- Needed: the shelf on which a rover's front camera head stands. Two a year.
- It lies between two upright aluminium plates, 66 mm apart, whose front edges stand 62 mm before the pan axis.
- Datum: the pan axis. The pan motor has a base 60 mm square with four M5 threads on a 44 × 44 mm square, 12 mm deep. Its screws come from below and need at least 8 mm of thread.
- Behind, at the level of the shelf's underside, the torso's skin begins 65 mm from the axis and leans away.
- The head weighs about 5 kg, with its centre of mass some 270 mm above the shelf. Allow jolts of 3 g from rough ground.
- Open to weather.

The jolt case decides the thickness: 5 kg at 3 g is 150 N, and 270 mm up it tips the shelf with 40 N m. The plate is held along both long edges, so each half takes 20 N m. At 8 mm thick and 124 mm long, less two screw holes, that gives about 17 MPa. The stiffness matters more, since any flexing here shakes the cameras.

An 8 mm plate also suits an M5 × 16 screw, which leaves 8 mm in the motor's thread.

The piece is a plain 66 × 124 mm rectangle of 5052-H32, cut by laser with four 5.5 mm holes, tumbled, and welded between its side plates. It is centred on the pan axis, so its front edge is flush with theirs. Its rear edge stops 3 mm short of the torso and needs no fitting there.

The model, in FreeCAD:

```python
"""Head floor."""

import FreeCAD as App
import Part
from FreeCAD import Vector

CLEAR = {5: 5.5}  # ISO 273 medium
HEAD_Y = -150
CHEEK_X = 33
FLOOR = (1060, 8)
FRONT = (-212, 1200)


def grid(dx, dy, z=0.0):
    return [Vector(a * dx / 2, b * dy / 2, z) for a in (-1, 1) for b in (-1, 1)]


shape = (2 * CHEEK_X, 2 * (HEAD_Y - FRONT[0]))
thick = FLOOR[1]
drilled = [(grid(44, 44), CLEAR[5])]

plate = Part.makeBox(shape[0], shape[1], thick, Vector(-shape[0] / 2, -shape[1] / 2, 0))
for spots, d in drilled:
    for spot in spots:
        plate = plate.cut(Part.makeCylinder(d / 2, thick, spot))

result = plate
Part.show(result)
```
